- Job: joins four splayed landing legs to the frame of a spraying drone. The tank hangs on those legs.
- Datum: the machine's centre, x right as seen from the front, y rear.
- Above: four clamp feet, 48 x 10 mm, each with two M3 bolts 41 mm apart. Two are centred at (150, ±54.3), long side along y. Two are at (-122, ±102.8), long side 30° off x, with the outer end nearer the middle in y.
- Below: leg sockets at (±119.3, ±80), each with four M3 threads at ±7 in x and ±19 in y.
- Also hung below by M3 screws: a 34 x 18 mm power connector that passes through at (0, 92), screws at ±23 in x; camera at (0, -62) and lamp at (-58, 85), screws at ±19; three hose tees, screws at ±14 in x from (37, 34) and (±92, 34).
- Load per leg: 68 N upward standing, with 12 N m of sway; up to 300 N and 54 N m on a nose-down landing; about 100 N downward in flight.
- Wet, with pesticide. 500 a year.

All the fixings lie in one plane, so the part is a flat plate: 8 mm aluminium 6061-T6, laser-cut and anodised against the spray. Its round holes are drilled, since 3.4 mm is too small to laser cleanly through 8 mm. The legs' sway bends it across the machine. I leave a cross beam at the front and one at the rear, between the left and right legs, and cut two windows from the middle to save mass.

A hard landing sets the thickness. The front beam is 26 mm wide, less 3.4 mm for a camera screw, so at 3 mm thick and 276 MPa it would yield at 22.6 × 3² / 6 × 276 = 9,400 N mm, or 9.4 N m. Standing brings 12 N m and a nose-down landing 54 N m. The right front clamp can't make up the rest: its two bolts sit only 5 mm from the foot's long edges, and yield at about 23 N m. At 7 mm the front beam alone would still yield at 51 N m; at 8 mm it takes 22.6 × 8² / 6 × 276 = 66,500 N mm, or 66.5 N m. The plate then weighs 0.8 kg, 0.5 kg more than at 3 mm. The added 5 mm goes on top, so the leg sockets keep their places and the frame sits 5 mm higher. I ask the frame's designer to allow for that, and for longer screws: M3 x 16 into the leg sockets, M3 x 12 into the hung units and M3 x 55 through the clamps.

The leg screws go in from above. On the left side the clamp feet stand right over some of them, so all sixteen holes are countersunk to 6.8 mm and the heads lie flush. The clamps' eight bolts need nuts that can't turn or drop out, so their holes are 4.2 mm for clinch nuts. Corners are rounded to 4 mm. The connector's opening has 0.5 mm to spare all round. How the plate shares a hard landing with the clamps can't be worked in a line, so it needs a drop test.

CAD program (build123d, mm):

```python
"""Lower plate, drawn with z = 0 on its underside; the heights among the constants count from the ground.

In the frame above it, a fork joins each of six arms to two tube struts, which the clamps hold to a centre plate.
"""

import math
from build123d import *

CLEAR = {3: 3.4, 4: 4.5}  # clearance holes of M3 and M4
CSK_D = 6.8  # countersink for ISO 10642 M3


def sin(angle):
    return math.sin(math.radians(angle))


def cos(angle):
    return math.cos(math.radians(angle))


def tan(angle):
    return math.tan(math.radians(angle))


ARMS = range(6)  # anticlockwise from +x; the odd ones lie above the centre plate
TUBE_D = 30
PLATE_Z = 563  # middle of the centre plate
PLATE_T = 3  # the centre plate's thickness
LOWER_T = 8  # this plate's: a nose-down landing bends its front beam with 54 N m
SEAT = 1.5  # between a strut and the centre plate
TUBE_LIFT = SEAT + TUBE_D / 2
LEVEL = PLATE_T / 2 + TUBE_LIFT
STRUT_A = 122  # centre to a strut's axis
FORK_R = STRUT_A / sin(30)  # two struts' axes meet here
ARCH_A = 150
ARCH_TOP = 20.5
ARCH_SCREW_Y = 17.75
PLATE_ENDS = [(0, 1), (0, -1), (2, 1), (4, -1)]
GROMMET_AT = 92
LOWER_TOP = PLATE_Z - LEVEL - ARCH_TOP
LOWER_UNDER = LOWER_TOP - LOWER_T
LOWER_OUTLINE = [(45, -76), (102, -107), (137, -107), (158, -84), (158, -26), (136, -14), (136, 14), (158, 26), (158, 84), (137, 107),
                 (-88, 107), (-102, 124), (-151, 96), (-136, 56), (-136, -56), (-151, -96), (-102, -124), (-45, -76)]
LOWER_WINDOWS = [[(-50, -50), (50, -50), (108, -34), (108, 27), (-108, 27), (-108, -34)], [(-92, 41), (92, 41), (45, 72), (-45, 72)]]
LOWER_CORNER = 4
CLINCH_HOLE = 4.2
LEG_Y = 80
SPLAY = 20
SKID_X = 300
SLEEVE_D = 40
SKID_Z = SLEEVE_D / 2
LEG_SCREWS = (7, 19)
MAIN_SOCKET = (34, 18)
MAIN_SOCKET_SCREW = 23
HOSE_TEE_X = (37, -92, 92)
HOSE_TEE_Y = 20
HOSE_TEE_SCREW = 14
CAMERA_AT, LAMP_AT, UNIT_SCREW = (0, -62), (-58, 85), 19


def arm_place(k):
    """x along arm k, z = 0 on its axis."""
    return Pos(0, 0, PLATE_Z + (LEVEL if k % 2 else -LEVEL)) * Rot(0, 0, 60 * k)


def branch(side):
    """In a fork: x along the strut on that side."""
    return Rot(0, 0, 180 - 30 * side)


def strut_place(k, side):
    """x from the fork along its strut, z away from the centre plate."""
    return arm_place(k) * Pos(FORK_R, 0, 0) * branch(side) * Rot(0 if k % 2 else 180, 0, 0)


def arch_hand(k, side):
    return -side if k % 2 else side


def arch_place(k, side):
    return strut_place(k, side) * Pos((FORK_R - ARCH_A) / cos(30), 0, 0)


def arch_screws(hand):
    return [Pos(hand * y * tan(30), y, -TUBE_LIFT) for y in (ARCH_SCREW_Y, -ARCH_SCREW_Y)]


def leg_place(side, end):
    """z up the leg from the skid's axis, x outward."""
    return Pos(0, end * LEG_Y, SKID_Z) * Rot(0, 0, 90 - 90 * side) * Pos(SKID_X, 0, 0) * Rot(0, -SPLAY, 0)


def level_on_leg(height):
    """In a leg's frame: a level place on its axis, that high above the ground."""
    return Pos(0, 0, (height - SKID_Z) / cos(SPLAY)) * Rot(0, SPLAY, 0)


def flat(places):
    return [(p.position.X, p.position.Y) for p in places]


LEGS = [(side, end) for side in (1, -1) for end in (-1, 1)]
STRUT_ENDS = [(k, side) for k in ARMS for side in (1, -1)]
ARCH_SCREWS, PLATE_BOLTS = ([arch_place(*end) * screw for end in STRUT_ENDS if (end in PLATE_ENDS) == through for screw in arch_screws(arch_hand(*end))] for through in (False, True))
LEG_SCREW_SPOTS = [(x * LEG_SCREWS[0], y * LEG_SCREWS[1]) for x in (-1, 1) for y in (-1, 1)]
LEG_SCREW_PLACES = [leg_place(*leg) * level_on_leg(LOWER_UNDER) * Pos(*spot) for leg in LEGS for spot in LEG_SCREW_SPOTS]
HUNG_UNITS = [((0, GROMMET_AT), MAIN_SOCKET_SCREW), (CAMERA_AT, UNIT_SCREW), (LAMP_AT, UNIT_SCREW), *(((x, HOSE_TEE_Y + HOSE_TEE_SCREW), HOSE_TEE_SCREW) for x in HOSE_TEE_X)]
UNIT_SCREWS = [(x + side * half, y) for (x, y), half in HUNG_UNITS for side in (-1, 1)]


def lower_outline():
    with BuildSketch() as outline:
        Polygon(*LOWER_OUTLINE, align=None)
        for corners in LOWER_WINDOWS:
            Polygon(*corners, align=None, mode=Mode.SUBTRACT)
        fillet(outline.vertices(), LOWER_CORNER)
        with Locations((0, GROMMET_AT)):
            RectangleRounded(MAIN_SOCKET[0] + 1, MAIN_SOCKET[1] + 1, 3.5, mode=Mode.SUBTRACT)
        with Locations(*UNIT_SCREWS):
            Circle(CLEAR[3] / 2, mode=Mode.SUBTRACT)
    return outline.sketch


with BuildPart() as plate:
    extrude(lower_outline(), LOWER_T)
    with Locations(*((x, y, LOWER_T) for x, y in flat(PLATE_BOLTS))):
        Hole(CLINCH_HOLE / 2)
    with Locations(*((x, y, LOWER_T) for x, y in flat(LEG_SCREW_PLACES))):
        CounterSinkHole(CLEAR[3] / 2, CSK_D / 2, LOWER_T, 90)

result = plate.part
```
